Housing of a robot's tool end, behind the tool plate.

- Datum: the joint's output shoulder; heights run toward the tool.
- The joint's spigot is Ø81.96 up to 8.2, then Ø80.9 up to 13.5 with an O-ring at 10 to 12. It has radial M3 threads at 5, from 15° every 30°, and a Ø3 pin at 3 and 0°, proud to radius 44.5.
- A band covers the screws from 0 to 9.5, on Ø91. The arm is Ø94.
- A light ring, bore Ø89.9, with its seals fills 36.3 to 44.2. Lamps inside shine through it.
- The tool plate seats at 43.5, with a Ø73.96 pilot 2 deep, six M3 at 30° and every 60° on Ø83, and a Ø3 dowel's slot at 38.5° on Ø82.
- Two M12 × 0.75 buttons sit at ±60° and an M10 × 1 socket at 180°, all at 21.5.
- Peak torque 70 N m.
- IP54; 800 a year.

Nearly every face is round and concentric, so I turn the body from heavy 6061-T6 tube, mill the openings and anodise it dark.

The neck is bored Ø82 for the spigot and narrows over a 30° ramp to Ø81 for the O-ring, which therefore passes the screw holes without being cut. Its 4.5 mm wall takes twelve countersunk holes. At 70 N m each screw carries 70 / 0.041 / 12 = 142 N. A notch in the neck's end fits the pin, so the head goes on one way only.

Further up the bore is Ø74. That leaves 10 mm of wall, and 9 mm of thread for buttons and socket under their spot faces.

Six slots, each 24 mm wide, let the light out at the front. The posts between them are about 19 mm wide and hold the plate's screws. Their threads start 2 mm down, to give the short screws some stretch.

The part in FreeCAD (millimetres):

```python
"""Tool body, along z toward the tool. z = 0 is the step from the neck to the full diameter, 9.5 above the joint's output shoulder."""

import math
import FreeCAD as App
import Part
from FreeCAD import Vector

EDGE = 0.5  # lead-in chamfer
SEAM = 0.5  # running gap between a housing and the next neck
TIGHT = 0.01  # on the diameter of the hole that a dowel is pressed into
BAND = 1.5
SINK = 0.2  # of a coupling screw's head
STRETCH = 2  # under a thin plate the thread starts so far down its hole, which leaves the screw over a diameter to stretch
SEAL_STEP, RAMP = 0.5, 30  # a coupling's O-ring passes the screw holes clear, and rides up a ramp into a narrower bore
KEY_PLAY = 0.02  # of a dowel in the notch or hole that it clocks
DOWEL_D, DOWEL_LENGTH = 3, 10
PITCH = {2.5: 0.45, 3: 0.5, 4: 0.7, 5: 0.8, 6: 1.0}
CLEAR = {2.5: 2.9, 3: 3.4, 4: 4.5, 5: 5.5}


class SMALL:
    """One size of joint. Its pieces stand along z from the housing's output end, with the side port toward +x."""

    d = 94  # barrel
    band = 10
    port_d = 82
    neck_screw = 3  # in the coupling
    screws = 12  # in the coupling
    screw_line = 5  # of these, from the neck's end
    pin = (DOWEL_D, DOWEL_LENGTH)  # that clocks the coupling: diameter, length

    r = d / 2
    neck = band - SEAM
    neck_d = d - 2 * BAND
    spigot = band + 3.5
    land = band - 1.6  # depth of a neck's bore before its ramp
    pin_notch = 1.5 * pin[0] + 0.5  # its depth in the neck's end


RING_START = 27.5
RING_END = 34
RING_SEAT = 89.2
RING_GASKET = 0.7
HEAD_BORE, HEAD_THREAD = 74, 9.5
HEAD_DOWEL_CIRCLE, HEAD_DOWEL_ANGLE, HEAD_DOWEL_PROUD = 82, 38.5, 2.2  # the pilot centres the plate, and one dowel in a radial slot clocks it
HEAD_SCREW_CIRCLE, HEAD_SCREW_ANGLES = 83, range(30, 360, 60)
LIGHT_WINDOW = 24
PORT_HEIGHT = 12
BUTTON_ANGLES, BUTTON_D, BUTTON_THREAD, BUTTON_SEAT = (60, 300), 16, 12, 46
SOCKET_ANGLE, SOCKET_D, SOCKET_THREAD, SOCKET_SEAT = 180, 13, 10, 46
X, Y, Z = Vector(1, 0, 0), Vector(0, 1, 0), Vector(0, 0, 1)


def section(*corners):
    """Half a section for a revolve about z. A corner is (radius, z); a third value chamfers it."""
    points = []
    for before, corner, after in zip([corners[-1], *corners], corners, [*corners[1:], corners[0]]):
        here = Vector(corner[0], 0, corner[1])
        if len(corner) > 2:
            for other in (before, after):
                way = (Vector(other[0], 0, other[1]) - here).normalize()
                points.append(here + way * corner[2])
        else:
            points.append(here)
    return Part.Face(Part.makePolygon(points + [points[0]]))


def hole(d, z0, z1):
    return Part.makeCylinder(d / 2, abs(z1 - z0), Vector(0, 0, min(z0, z1)))


def tapped(d, z, depth):
    """A blind thread from z, upward or (negative depth) downward, with its drill three pitches deeper."""
    return [hole(d, z, z + depth),
            hole(d - PITCH[d], z, z + depth + math.copysign(3 * PITCH[d], depth))]


def tapped_deep(d, z, depth):
    """The same, with its mouth opened to the clearance size."""
    return tapped(d, z, depth) + [hole(CLEAR[d], z, z + math.copysign(STRETCH, depth))]


def reamed(d, z, depth):
    """A blind dowel hole from z, upward or (negative depth) downward, with its drill a little deeper."""
    return [hole(d, z, z + depth),
            hole(round(d - 0.2, 1), z, z + depth + math.copysign(0.6, depth))]


def around(circle, angles, z=0):
    return [App.Placement(Vector(0, 0, 0), App.Rotation(Z, angle)) * App.Placement(Vector(circle / 2, 0, z), App.Rotation())
            for angle in angles]


def evenly(count):
    return [(k + 0.5) * 360 / count for k in range(count)]


def outward(d, angles, z):
    """Places on a diameter, with their z pointing away from the axis."""
    turn = App.Placement(Vector(0, 0, 0), App.Rotation(Y, 90))
    return [place * turn for place in around(d, angles, z)]


def cut_at(body, places, tools):
    for place in places:
        for tool in tools:
            body = body.cut(tool.transformed(place.toMatrix()))
    return body


def coupling_seats(body, s):
    """Countersunk holes through a neck, and the notch in its end for the spigot's pin."""
    head, shank, floor = 1.12 * s.neck_screw, CLEAR[s.neck_screw] / 2, (s.port_d - s.neck_d) / 2 - 1
    seat = section((0, floor), (shank, floor), (shank, shank - head), (head + 2 * SINK, 2 * SINK), (0, 2 * SINK)).revolve(Vector(0, 0, 0), Z, 360)
    body = cut_at(body, outward(s.neck_d - 2 * SINK, evenly(s.screws), s.screw_line - s.neck), [seat])
    width = s.pin[0] + KEY_PLAY
    notch = Part.makeBox((s.neck_d - s.port_d) / 2 + 2, width, s.pin_notch, Vector(s.port_d / 2 - 1, -width / 2, -s.neck))
    return body.cut(notch)


def tool_body_section():
    s, seat = SMALL, SMALL.spigot + 1 - SMALL.neck
    seal, ramp = s.port_d / 2 - SEAL_STEP, s.land - s.neck
    return section((s.port_d / 2, -s.neck, EDGE), (s.neck_d / 2, -s.neck), (s.neck_d / 2, 0), (s.r, 0, EDGE), (s.r, RING_START - RING_GASKET), (RING_SEAT / 2, RING_START - RING_GASKET),
                   (RING_SEAT / 2, RING_END, 0.3), (HEAD_BORE / 2, RING_END, EDGE), (HEAD_BORE / 2, seat), (seal, seat), (seal, ramp + SEAL_STEP / math.tan(math.radians(RAMP))), (s.port_d / 2, ramp))


def head_ports():
    """Place, spot face and thread of each button and of the tool socket."""
    return [*((place, BUTTON_D + 1, BUTTON_THREAD) for place in outward(2 * BUTTON_SEAT, BUTTON_ANGLES, PORT_HEIGHT)),
            (outward(2 * SOCKET_SEAT, [SOCKET_ANGLE], PORT_HEIGHT)[0], SOCKET_D + 1, SOCKET_THREAD)]


def make_tool_body():
    body = tool_body_section().revolve(Vector(0, 0, 0), Z, 360)
    window = Part.makeBox(20, LIGHT_WINDOW, 10, Vector(-10, -LIGHT_WINDOW / 2, 0))
    body = cut_at(body, around(HEAD_SCREW_CIRCLE, range(0, 360, 60), RING_START - RING_GASKET), [window])
    body = cut_at(body, around(HEAD_SCREW_CIRCLE, HEAD_SCREW_ANGLES), tapped_deep(3, RING_END, -HEAD_THREAD))
    body = cut_at(body, around(HEAD_DOWEL_CIRCLE, [HEAD_DOWEL_ANGLE], RING_END), reamed(DOWEL_D - TIGHT, 0, HEAD_DOWEL_PROUD - DOWEL_LENGTH))
    for place, spot, thread in head_ports():
        body = cut_at(body, [place], [hole(spot, 0, 5), hole(thread, 0, -12)])
    return coupling_seats(body, SMALL).removeSplitter()


result = make_tool_body()
Part.show(result)
```
